A small drawer in a wooden chest slides on this track, which is fixed to the inside of the chest's side; 4,000 are needed a year for left and right. The small drawer stands on its upper face, and the tail of the drawer below tips up against its underside. The edges of these two drawers are 19.5 mm apart, and the lower one needs at least 1 mm of play. From the front end, where drawer fronts shut, solid wood lies in the side at 3 to 53 and 363 to 403 mm; the case back is at 403 mm. Rails butt against the track 20 mm from the side. The front rail's 8 mm dowels pass through into the side at 12 and 34 mm, and the rear rail's 6 mm dowels enter at 369 and 391 mm. A child on an open drawer puts about 800 N on the front end.

Beech is hard and wears smoothly, and hard-wax oil keeps friction low, so the track is waxed beech in one length with no joint for a drawer to catch on. Only the upper and lower faces and the rounded front are waxed; the faces toward the side and the rails stay bare, as glue doesn't hold on wax.

It is 18 mm high, which leaves the lower drawer 1.5 mm of play, and 20 mm wide, out to the rails. At 402.5 mm it stops 0.5 mm short of the case back.

The 800 N at the front goes into two 8 mm dowels through the track, and a glue face of about 18 × 400 mm. Two countersunk 3 mm screws, at 23 and 380 mm, clamp the glue and bite into the solid wood. Each sits midway between two dowel holes. The 6 mm holes for the rear rail also go right through, which makes them simple to bore.

The front edges are rounded to 3 mm, because an open drawer bears there. All holes are at mid-height, so one piece turns over to serve both sides.

CAD program (CadQuery, mm):

```python
"""Top runner."""

import cadquery as cq

DEPTH = 430
TOP_NOSE = 6
FRONT_T = 18
SKIN = 3
RAIL_T = 18
RUNNER_W = 20
NOSE_R = 3
RELIEF = 0.5
DOWEL = 6
RAIL_DOWEL = 8
RAIL_DOWELS = (12, 34)
SCREW = 3
SCREW_CLEAR = 3.2
SCREW_END = 23
REAR_Y = DEPTH - TOP_NOSE
BACK_Y = REAR_Y - SKIN  # front of the case back; each _Y here is measured from the face of the shut drawers, FRONT_T ahead of the track
RUNNER_L = BACK_Y - RELIEF - FRONT_T
REAR_DOWEL_Y = [BACK_Y - d for d in RAIL_DOWELS]
SCREW_Y = FRONT_T + SCREW_END, BACK_Y - SCREW_END
RIGHT = cq.Workplane("YZ", origin=(RUNNER_W / 2, 0, 0))


def make_runner():
    """One piece of track from end to end: located by the rail's dowels, and glued and screwed to the side."""
    return (
        cq.Workplane("XY")
        .box(RUNNER_W, RUNNER_L, RAIL_T, centered=(True, False, True))
        .edges("|X and <Y")
        .fillet(NOSE_R)
        .copyWorkplane(RIGHT)
        .pushPoints([(y, 0) for y in RAIL_DOWELS])
        .hole(RAIL_DOWEL)
        .pushPoints([(y - FRONT_T, 0) for y in SCREW_Y])
        .cskHole(SCREW_CLEAR, 2 * SCREW, 90)
    )


result = (
    make_runner()
    .copyWorkplane(RIGHT)
    .pushPoints([(y - FRONT_T, 0) for y in REAR_DOWEL_Y])
    .hole(DOWEL)
)
```
